A lamp head tilts on two stubs. This one also lets the head's wires through. Distances are along the tilt axis from the upright's outer face, positive outward.
- A ball bearing, 15 bore and 7 wide, sits from 0 to 7, its inner ring 19.2 mm outside. The upright's hole is 24 mm.
- The head's frame has a flat side at -15.5, with a 13 mm reamed hole right through its 6 mm wall, and two M4 threads 13.5 mm either side of the axis.
- The head's plastic case leaves a 36 mm opening round the stub.
- Five cores with their plugs on need an 11 mm passage. They twist in it by 95 degrees each way, and a push-in bush protects them at each end.
- The head must not slide off the bearing.
- Load: 170 N across the axis at the bearing.
- One per light, 3,000 a year.

I turn the stub from free-cutting steel, which gives a clean bearing seat straight off the lathe, and blacken it. The 11 mm passage runs right through, with room at both ends for a bush.

A spigot of 12.97, 5 mm long, centres the stub in the frame, so the two screws only clamp. The flange is 35 across to pass the case's 36 mm opening, and 5 thick. The neck is 18 mm. That leaves 0.5 beside the M4 heads, passes the upright's hole, and forms the shoulder for the bearing's inner ring.

The journal is 15.01 for a light press fit. A circlip groove starts 0.3 beyond the bearing and keeps the head on. Under it 1.65 mm of wall remains.

The load bends the neck with 170 x 14 = 2.4 N m at the flange, about 5 MPa. The passage and the bearing set the sizes, not strength.

CAD program (CadQuery, mm):

```python
"""Wire stub."""

import cadquery as cq


def grid(dx, dy, x=0, y=0):
    """Corners of a dx by dy rectangle about x, y; two points if one side is 0."""
    return sorted({(x + i * dx / 2, y + j * dy / 2) for i in (-1, 1) for j in (-1, 1)})


M4_CLEAR = 4.5
THICK = 2
TIGHT = 0.01
SHAFT_TAIL = 3
TILT_CLIP = (14.3, 1)
CLIP_PLAY = 0.1
ARM_Y = 62
TILT_BORE = 15
TILT_B = 7
STUB_FLANGE = 35
STUB_T = 5
STUB_NECK = 18
STUB_BORE = 11
STUB_SCREWS = grid(0, 27)
SPIGOT_D, SPIGOT_L, SPIGOT_PLAY = 13, 5, 0.03  # centres the stub in the head's frame
SINK_W = 97


def turned(*profile):
    """A solid of revolution about z, through (diameter, z) corners."""
    return (
        cq.Workplane("XZ")
        .polyline([(d / 2, z) for d, z in profile])
        .close()
        .revolve(360, (0, 0, 0), (0, 1, 0))
    )


def journal(d, circlip, shoulder, length):
    """Profile of a bearing journal with a circlip groove, from its free end up to its shoulder."""
    clip, d, groove, slot = shoulder - length, d + TIGHT, circlip[0], circlip[1] + CLIP_PLAY
    return [(d, clip - SHAFT_TAIL), (d, clip - slot), (groove, clip - slot), (groove, clip), (d, clip), (d, shoulder)]


STUB_SEAT = SINK_W / 2 - ARM_Y - THICK  # stubs: z from the upright's outer face
STUB_END, STUB_TIP = STUB_SEAT - SPIGOT_L, TILT_B + 0.3 + SHAFT_TAIL
STUB_ROOT = [(SPIGOT_D - SPIGOT_PLAY, STUB_END), (SPIGOT_D - SPIGOT_PLAY, STUB_SEAT), (STUB_FLANGE, STUB_SEAT), (STUB_FLANGE, STUB_SEAT + STUB_T),
             (STUB_NECK, STUB_SEAT + STUB_T), (STUB_NECK, 0)]

tip = [(d, -z) for d, z in reversed(journal(TILT_BORE, TILT_CLIP, 0, STUB_TIP - SHAFT_TAIL))]
stub = turned((STUB_BORE, STUB_END), *STUB_ROOT, *tip, (STUB_BORE, STUB_TIP))
screws = cq.Workplane("XY").pushPoints(STUB_SCREWS).circle(M4_CLEAR / 2).extrude(STUB_SEAT)

result = stub.cut(screws)
```
